The front of a tracked mower's welded frame needs a diagonal member on each side, 600 a year. It joins a side rail to the front cross member, both 50 × 50 × 3 mm square steel tube lying in one plane. Measured from the rail's end on its middle line, the cross member's end lies 113 mm forward and 113 mm inboard; both neighbours end in 22.5-degree mitres. When the machine pushes brush, 1,350 N acts rearward on the cross member, 190 mm inboard of the rail's middle line. A small 12 V plug, 40 × 20 mm, is stuck under the left member. Mud and wet grass reach everything.

Two points 113 mm apart each way call for a straight piece at 45 degrees, 113 × √2 = 159.8 mm long on its middle line. I saw it from the same 50 × 50 × 3 mm S235 tube as its neighbours. A 22.5-degree mitre at each end halves the 45-degree turn, so the cut faces match all round and the weld runs wall to wall. The outer side comes out 180.5 mm long and the inner 139.1 mm.

Even if the whole 190 mm lever bent this member, the stress would be 1,350 × 190 / 7,790 mm³ = 33 MPa, far below the steel's 235 MPa. It needs no holes: both ends are welded, and the flat underside takes the stuck-on plug. The piece is the same turned over, so one part serves both sides. It is powder coated with the frame.

The model, in CadQuery:

```python
"""Nose corner."""

import math
import cadquery as cq

TUBE, TUBE_WALL = 50, 3
RAIL_FRONT, NOSE_X, NOSE_MITRE = 430, 543, 22.5  # on the tubes' middle lines
DIAGONAL_L = (NOSE_X - RAIL_FRONT) * math.sqrt(2)


def rounded_bar(start, end, w, h, radius):
    return (
        cq.Workplane("YZ", origin=(start, 0, 0))
        .rect(w, h)
        .extrude(end - start)
        .edges("|X")
        .fillet(radius)
    )


def sawn(start, end, mitres=(0, 0), w=TUBE, h=TUBE, wall=TUBE_WALL):
    """Box tube along x; a mitre moves the cut along x with y."""
    tube = rounded_bar(start - w, end + w, w, h, 2 * wall).cut(
        rounded_bar(start - w, end + w, w - 2 * wall, h - 2 * wall, wall)
    )
    shift_start, shift_end = (w * math.tan(math.radians(mitre)) for mitre in mitres)
    between_cuts = (
        cq.Workplane("XY")
        .polyline(
            [
                (start - shift_start, -w),
                (end - shift_end, -w),
                (end + shift_end, w),
                (start + shift_start, w),
            ]
        )
        .close()
        .extrude(h, both=True)
    )
    return tube.intersect(between_cuts)


result = sawn(0, DIAGONAL_L, (-NOSE_MITRE, NOSE_MITRE))
```
